A swinging arm keeps the mains cable away from a machine's tracks. Its pivot has to be hollow, since the cable goes down through it.

Datum is the upper face of the top bush. Two flanged bushes of 40 mm bore sit in a fixed post, and the lower one's flange ends 64 mm below the datum. A plate 12 mm thick with a 40.3 mm hole rests on the top bush, carries the arm and must turn with your part. The cable is 24 mm thick, a 4 mm lead runs beside it, and both need a smooth edge guard at each end. The arm must not lift out, yet has to come off for service.

Reckon with 300 N pulling down 580 mm from the axis. The arm swings 100° each way, in dust and rain. We make 150 machines a year, with one such pivot each.

Cable, lead and edge guards need a bore of about 32 mm, and the bushes fix the outside at 40 mm. What remains is a tube with a wall of 4 mm, turned to 39.92 mm so that it runs freely.

The load bends it with 300 N × 580 mm = 174 N m at the top bush. The tube's section modulus is 3,670 mm³, which gives 47 MPa, well within S355. That steel also welds to the arm's plate.

The hub is 86 mm long. It stands 3 mm above the plate, which leaves a corner for the weld, and ends 71 mm below the datum. A groove of 37.5 mm diameter and 1.85 mm width takes a standard circlip 0.5 mm under the lower bush, so the arm can't lift but turns without binding. All ends are chamfered by 1 mm, inside for the guards and outside for the bushes.

CAD program (FreeCAD, mm):

```python
"""Cable arm hub. z points up; the datum, the top bush's upper face, lies at z = 3."""

import FreeCAD as App
import Part
from FreeCAD import Vector

PIN_PLAY = 0.08
END_PLAY = 0.5
LEAD_IN = 1
POST_SPAN = (-59, 1)
HUB_BUSH = (26, 53, 2)
JOURNAL_D, HUB_BORE, HUB_SPAN, CLIP_GROOVE = 40, 32, (-68, 18), (37.5, 1.85)  # the cable runs down the hub, on the axis; groove DIN 471
CLIP_Z = POST_SPAN[0] - HUB_BUSH[2] - END_PLAY


def turned(*profile):
    """A round piece about z from its half section (radius, z)."""
    points = [Vector(x, 0, z) for x, z in profile]
    face = Part.Face(Part.makePolygon(points + points[:1]))
    return face.revolve(Vector(0, 0, 0), Vector(0, 0, 1), 360)


(low, top), (groove, width), r, bore = HUB_SPAN, CLIP_GROOVE, (JOURNAL_D - PIN_PLAY) / 2, HUB_BORE / 2

result = turned((bore, low + LEAD_IN), (bore + LEAD_IN, low), (r - LEAD_IN, low), (r, low + LEAD_IN), (r, CLIP_Z - width), (groove / 2, CLIP_Z - width), (groove / 2, CLIP_Z), (r, CLIP_Z),
                (r, top - LEAD_IN), (r - LEAD_IN, top), (bore + LEAD_IN, top), (bore, top - LEAD_IN))
Part.show(result)
```
